A running robot's foot rolls about a fore-and-aft axis. This post holds the front bearing of that axis above the foot plate. Datum: the ankle centre, x forward, z up.
- Bearing: a drawn needle bush, 16 mm outside and 10 mm long, entering from x = 13.5 along the x axis. A thrust washer runs on that same face.
- Foot plate: its top is at z = −30, with holes for M6 screws at x = 32 and 46 and for a 6 mm dowel at x = 20.
- With the toes up, the post swings between two shin plates 34 mm apart, while the foot may be rolled 20°.
- It also ends that motion, on a sleeve 28 mm across. With the foot level, the sleeve's centre is at x = 12, z = 48. The foot must reach 40° before it touches.
- Loads: 3.3 kN in the bearing; 5 kN from the sleeve.
- Four a year.

The top's height is the size that matters, because it sets the stop. The sleeve's centre is 49.5 mm from the ankle. A top above z = 15 would touch before 40°. I put it at z = 11, where the foot stops at 45.6° when it isn't rolled, and 3 mm of metal is still left over the bush.

The width is 22 mm, which also leaves 3 mm beside the bush. Rolled 20°, the top corner reaches 11 cos 20° + 11 sin 20° = 14 mm from the middle, inside the plates' 17.

It is a plain block of 7075, milled on four sides, from x = 13.5 to 52. The sleeve strikes 43 mm ahead of the ankle, over solid metal that stands on the foot plate. The bush's bore is 15.95 mm for a press fit and 1 mm deeper than the bush. Two M6 threads, 12 mm deep, hold the post down, and the dowel hole is reamed together with the plate.

The model, in FreeCAD:

```python
"""Toe post. The front roll bearing; its top meets the ankle's buffer when the toes are right up."""

import math
import FreeCAD as App
import Part
from FreeCAD import Vector

BACK = Vector(-1, 0, 0)
DOWN = Vector(0, 0, -1)
LEAD_IN = 0.5
TIGHT = 0.05
DOWEL_FIT = 0.02
DOWEL_DEPTH = 8.5
DRILL_POINT = 118
PITCH = {3: 0.5, 4: 0.7, 5: 0.8, 6: 1, 8: 1.25, 10: 1.5, 18: 0.5}
ANKLE_BUSH = (12, 16, 10)  # HN1210
CROSS_HALF = 13.5
POST_HALF = 11
FOOT_TOP = -30
TOE_POST_SCREWS = (32, 46)
TOE_POST_DOWEL = 20
TOE_POST_END = 52


def raised(mouths, height):
    return [(at + out * height, out) for at, out in mouths]


def drill(part, mouths, diameter, depth):
    return part.cut([Part.makeCylinder(diameter / 2, depth, at, -out) for at, out in mouths])


def countersink(part, mouths, diameter, hole):
    return part.cut([Part.makeCone(diameter / 2, hole / 2, (diameter - hole) / 2, at, -out) for at, out in mouths])


def tap_blind(part, mouths, size, depth):
    """A blind thread, drilled three pitches deeper."""
    part = drill(part, mouths, size, depth)
    return drill(part, mouths, size - PITCH[size], depth + 3 * PITCH[size])


def dowel_hole(part, mouths, size, depth, fit=DOWEL_FIT):
    """A blind reamed hole, with room under the reamer."""
    part = drill(part, mouths, size - fit, depth)
    return drill(part, mouths, size - 0.2, depth + 1)


def pull_dowel_hole(part, mouths, depth):
    """Drilled through the mating piece with a twist drill, whose point it ends in."""
    part = dowel_hole(part, mouths, 6, depth)
    point = 2.9 / math.tan(math.radians(DRILL_POINT / 2))
    return part.cut([Part.makeCone(2.9, 0, point, at, -out) for at, out in raised(mouths, -depth - 1)])


def seat(part, mouths, diameter, depth):
    """A fitting bore with its lead-in."""
    part = drill(part, mouths, diameter, depth)
    return countersink(part, mouths, diameter + 2 * LEAD_IN, diameter)


def post_holes(*stations):
    return [(Vector(x, 0, FOOT_TOP), DOWN) for x in stations]


post = Part.makeBox(TOE_POST_END - CROSS_HALF, 2 * POST_HALF, POST_HALF - FOOT_TOP,
                    Vector(CROSS_HALF, -POST_HALF, FOOT_TOP))
top_front = Vector(TOE_POST_END, 0, POST_HALF)
post = post.makeFillet(3, [e for e in post.Edges if e.CenterOfMass.distanceToPoint(top_front) < 0.01])
post = seat(post, [(Vector(CROSS_HALF, 0, 0), BACK)], ANKLE_BUSH[1] - TIGHT, ANKLE_BUSH[2] + 1)
post = tap_blind(post, post_holes(*TOE_POST_SCREWS), 6, 12)
post = pull_dowel_hole(post, post_holes(TOE_POST_DOWEL), DOWEL_DEPTH)

result = post
Part.show(result)
```
